A small acetal idler gear in a pool robot's brush drive needs a fixed pin to turn on. The pin is held in an ASA boss 9.5 mm long with a 6.9 mm through hole. Measured outward from the boss's face, the gear's hub runs from 0.2 to 10.7 mm and has an 8.0 mm bore; a wheel turns past at 13.7 mm. The gear must not come off the pin.

It turns at 78 rpm in chlorinated, sandy water. When the brush jams, the two gear meshes together push sideways with about 210 N, 6.4 mm from the face. There are two per robot, so 40,000 a year.

Pool water and a plastic gear running on it call for stainless 316. At 40,000 a year the pin is cold headed, which forms the head without turning away bar.

The shank is 7 mm, knurled and pressed into the 6.9 mm hole until the shoulder of the thicker journal meets the boss. The journal is 7.85 mm, which gives the gear 0.15 mm of play for water to get in. A 12 mm head at 10.9 mm keeps the gear on with 0.4 mm end play. It is 1.5 mm thick and so stays 1.3 mm clear of the wheel.

In a jam the shank bends with 210 × 6.4 = 1,344 N mm; over a section modulus of 33.7 mm³ that is 40 MPa, low for this steel. The plastic boss is the weaker side: at its edge the pressure reaches about 25 MPa, which is why the shank uses its full length.

CAD program (CadQuery, mm):

```python
"""Idler stud. Headed, and pressed into its boss as far as its shoulder. z runs outward along the pin; the boss's face lies at z = 139.8."""

import cadquery as cq

GEAR_X = 140
STUD_D, STUD_SHANK_D, STUD_ROOT, STUD_END, STUD_HEAD_D, STUD_HEAD_T = 8, 7, 130.3, 150.7, 12, 1.5
STUD_JOURNAL_D = STUD_D - 0.15
STUD_SHOULDER = GEAR_X - 0.2


def stud_profile():
    """Radius and place along the idler's stud: knurled shank, journal, head."""
    shank, journal, head, top = STUD_SHANK_D / 2, STUD_JOURNAL_D / 2, STUD_HEAD_D / 2, STUD_END + STUD_HEAD_T
    return [(0, STUD_ROOT), (shank - 0.4, STUD_ROOT), (shank, STUD_ROOT + 0.7), (shank, STUD_SHOULDER), (journal, STUD_SHOULDER), (journal, STUD_END), (head, STUD_END), (head, top - 0.4), (head - 0.4, top), (0, top)]


def turned(*points):
    return cq.Workplane("XZ").polyline(points).close().revolve(360, (0, 0, 0), (0, 1, 0))


result = turned(*stud_profile())
```
